Fifty robots a year get a glowing U round the face that shows from across a room whether they are active. The U fills the border between a face opening in the helmet, 196 mm wide at its straight top edge and 113 mm deep, and a dark window 160 mm wide and 108.5 mm deep on the same centreline and top edge. The helmet is a round shell of up to 117 mm radius with a 2 mm wall, cut back by 0.8 mm in a ledge 3 mm wide round the opening; the window's pane lies 5.5 mm under its outer skin and needs something to be fixed to. Green LED strips stand about 27 mm behind the border, 84 mm to each side of the centreline.

The band must spread light from narrow strips and also hold the window's pane. PA12 powder print is translucent when left unpainted, and 4.6 mm of it in front of the LEDs scatters their light. It doesn't carry light along the U, though: with strips at the sides alone, the middle of the chin is over 100 mm from either and gets only about a twelfth of the light that falls on the sides, so from across a room the U could look like two bars. The neck collar's designer is therefore asked for a third green strip, 125 mm long and 4 mm wide, round the front of the collar's rim, which stands 5 mm above the helmet's floor. It shines on the chin from about 30 mm, much as the others do on the sides, and reaches round towards the corners.

The pane would shade that strip, as its edge laps 4 mm over the back of a border that is only 4.5 mm wide there. Its designer is asked to cut the lap to 1 mm along the middle 100 mm of the chin; up both sides it stays 4 mm wide for the bond.

Its front follows the helmet's curve, 0.8 mm under the skin, and stops 0.2 mm short of the opening's edge. A flange reaches 4 mm further out behind the helmet's wall, with 0.1 mm for adhesive, so the band is fitted from inside and can't be pushed out through the opening. Its back lies 5.4 mm under the skin, which leaves another 0.1 mm to bond the pane.

The border is 18 mm wide at the top of each side, in front of the side strips, and narrows to 4.5 mm under the chin. Across the top it stays open. Printing suits the double curve, and 50 a year wouldn't repay a mould.

CAD program (CadQuery, mm):

```python
"""Light band, drawn where it sits on the robot: z is the height over the floor, the face looks toward -y, and the helmet's axis is x = y = 0. The opening's top edge is at z = BROW."""

import cadquery as cq

HEIGHT = 1600
WALL = 2
HELMET = [(108, 1389), (113.5, 1422), (117, 1465), (115, 1495), (106, 1531), (91, 1558), (68, 1580), (36, 1595), (0, HEIGHT)]
BROW = 1509
FACE = [(98, BROW), (99, 1485), (96, 1452), (90, 1428), (80, 1408), (62, 1399), (0, 1396)]  # edge of the helmet's opening
VISOR = [(80, BROW), (80.5, 1485), (78, 1453), (71, 1429), (60, 1411), (44, 1403), (0, 1400.5)]  # inner edge of the light band


def offset_points(points, tangents, count, distance):
    """Evenly spaced points along a spline, moved to its left by distance."""
    curve = cq.Edge.makeSpline([cq.Vector(*p) for p in points], tangents=[cq.Vector(*t) for t in tangents])
    moved = []
    for k in range(count + 1):
        p, t = curve.positionAt(k / count), curve.tangentAt(k / count)
        moved.append((p.x - t.y * distance, p.y + t.x * distance))
    return moved


def helmet_body(wall=0):
    tangents = [(0.17, 1), (-1, 0)]
    points = offset_points(HELMET, tangents, 12, wall)
    return (
        cq.Workplane("YZ")
        .spline(points[:-1] + [(0, HEIGHT - wall)], tangents=tangents)
        .lineTo(0, points[0][1])
        .close()
        .revolve(360, (0, 0), (0, 1))
    )


def face_outline(half, grow=0, top=BROW):
    """The U of the face, open to the brow."""
    right = offset_points(half, [(0.06, -1), (-1, 0)], 8, grow)
    right[0] = (right[0][0], top)
    left = [(-x, z) for x, z in right[-2::-1]]
    return cq.Workplane("XZ").spline(right + left).close()


BAND_DEPTHS = (0.8, WALL + 0.1, 5.4)
LAP = 4
REACH = 150  # from the helmet's axis to in front of the face


def band_layer(outer, depth, top):
    """The helmet's front at a depth, between the grown face outline and the visor."""
    visor = face_outline(VISOR, 0, BROW + 10).extrude(REACH)
    outline = face_outline(FACE, outer, top).extrude(REACH).cut(visor)
    return helmet_body(depth).intersect(outline)


face, flange, back = BAND_DEPTHS
band = (
    band_layer(-0.2, face, BROW - 0.2)
    .union(band_layer(LAP, flange, BROW + LAP))
    .cut(helmet_body(back))
)

result = band
```
